Driven by an 11-tooth pinion of module 0.3, shift +0.4, at 9.6 mm centres, this wheel slows a servo's train by 53:11 and hands 0.18 N m at stall to a steel pinion whose working teeth begin 6.9 mm above the wheel's underside, the datum. The steel pinion's stub, 10 teeth of module 0.4, shift +0.45, turned down to 4.3 mm, reaches down to 3.0 mm; below it a fixed boss, 3.7 mm across, rises round the axis to 2.95 mm. The driving teeth span -1.8 to 1.9 mm; directly above them, on the same axis, a 7.6 mm pinion turns up to 7.3 mm, with a 15.6 mm wheel over it. Greased running; 50,000 a year.

The wheel must sit low and its pinion high, with a fixed boss between them. A bell-shaped hub does both. Its 5.2 mm bore, 3 mm deep, drops over the 3.7 mm boss with 0.75 mm all round, and its solid upper part holds the pinion's stub over 3.9 mm.

The toothed rim has 53 teeth, is 16.25 mm across and 1.5 mm thick. At 0.18 N m its teeth carry only 0.18 / 0.00795 = 23 N. The bell is 10 mm across, which leaves 9.6 - 3.8 - 5 = 0.8 mm to the pinion beside it. Above 4.7 mm the hub narrows to 7 mm, and it ends 0.4 mm below the wheel overhead.

Rim and hub are turned in one piece from C360 brass bar. The socket is broached to the stub's tooth form, and the rim is hobbed.

The model, in CadQuery:

```python
"""Second wheel. Its bell-shaped hub covers the fixed boss and lifts the steel pinion to the wheel overhead."""

import math
import cadquery as cq

FINE_MESH = (0.3, 11, 53, 0.4, -0.4)  # driving pinion and this wheel: module, teeth of each, profile shift of each
THIRD_MESH = (0.4, 10, 37, 0.45, 0.09)
PRESSURE_ANGLE, THINNING, TOOTH_CHAMFER = 20, 0.03, 0.1  # 0.06 of backlash lets the centres close by 0.08
SECOND_STUB_D = 4.3
SECOND_PILOT_D = 3.8
FINE_WHEEL_D = 16.25
SECOND_FACE = 1.5
BELL_D, BELL_H, HUB_D, HUB_H, BELL_BORE_D, BELL_BORE_H = 10, 4.7, 7, 6.9, 5.2, 3  # second wheel's hub
STUB_PRESS = 0.015
SECOND_STUB_L = HUB_H - BELL_BORE_H
SEAT_CHAMFER = 0.2


def level(z):
    return cq.Workplane("XY", origin=(0, 0, z))


def half_section(*points):
    """A turned piece's outline as (diameter, z), to be revolved about z."""
    return cq.Workplane("XZ").polyline([(d / 2, z) for d, z in points]).close()


def tooth_flank(module, count, shift, tip_d, thinning=THINNING, steps=2):
    """The root radius, and one involute flank from the root fillet to the tip as (radius, degrees from the tooth's middle)."""
    a = math.radians(PRESSURE_ANGLE)
    pitch = module * count / 2
    base, root = pitch * math.cos(a), pitch - module * (1.25 - shift)
    at_base = (module * (math.pi / 2 + 2 * shift * math.tan(a)) - thinning) / (2 * pitch) + math.tan(a) - a
    low = max(root + 0.45 * module, base)
    radii = [low + (tip_d / 2 - low) * k / steps for k in range(steps + 1)]
    return root, [(r, math.degrees(at_base - math.tan(math.acos(base / r)) + math.acos(base / r))) for r in radii]


def polar(r, degrees):
    return r * math.cos(math.radians(degrees)), r * math.sin(math.radians(degrees))


def teeth(z, module, count, shift, tip_d, thinning=THINNING):
    """A toothed outline at height z, with a tooth on +x."""
    (root, flank), step = tooth_flank(module, count, shift, tip_d, thinning), 360 / count
    outline = level(z).moveTo(*polar(flank[0][0], -flank[0][1]))
    for middle in (k * step for k in range(count)):
        rising, falling = ([polar(r, middle + side * half) for r, half in flank] for side in (-1, 1))
        outline = (
            outline.threePointArc(rising[1], rising[2])
            .threePointArc(polar(tip_d / 2, middle), falling[2])
            .threePointArc(falling[1], falling[0])
            .threePointArc(polar(root, middle + step / 2), polar(flank[0][0], middle + step - flank[0][1]))
        )
    return outline.close()


def pinion_of(mesh):
    return mesh[0], mesh[1], mesh[3]


def wheel_of(mesh):
    return mesh[0], mesh[2], mesh[4]


def tooth_gaps(z, form, tip_d, face):
    """What the hob takes from a blank of diameter tip_d."""
    return level(z).circle(tip_d / 2 + 0.5).extrude(face).cut(teeth(z, *form, tip_d + 0.02).extrude(face))


def stub_socket(z, mesh, stub_d, pilot_d, length):
    """The broached hole that takes a pinion's stub teeth, STUB_PRESS tight on tips and flanks."""
    broach = teeth(z, *pinion_of(mesh), stub_d - STUB_PRESS, thinning=THINNING + STUB_PRESS).extrude(length)
    return broach.union(level(z).circle(pilot_d / 2).extrude(length))


c, s = TOOTH_CHAMFER, SEAT_CHAMFER
wheel = half_section(
    (0, BELL_BORE_H), (BELL_BORE_D, BELL_BORE_H), (BELL_BORE_D, 0), (FINE_WHEEL_D - 2 * c, 0), (FINE_WHEEL_D, c), (FINE_WHEEL_D, SECOND_FACE - c),
    (FINE_WHEEL_D - 2 * c, SECOND_FACE), (BELL_D, SECOND_FACE), (BELL_D, BELL_H - s), (BELL_D - 2 * s, BELL_H), (HUB_D, BELL_H),
    (HUB_D, HUB_H - s), (HUB_D - 2 * s, HUB_H), (0, HUB_H)).revolve(360, (0, 0, 0), (0, 1, 0))
wheel = wheel.cut(tooth_gaps(0, wheel_of(FINE_MESH), FINE_WHEEL_D, SECOND_FACE))
wheel = wheel.cut(stub_socket(BELL_BORE_H, THIRD_MESH, SECOND_STUB_D, SECOND_PILOT_D, SECOND_STUB_L))

result = wheel
```
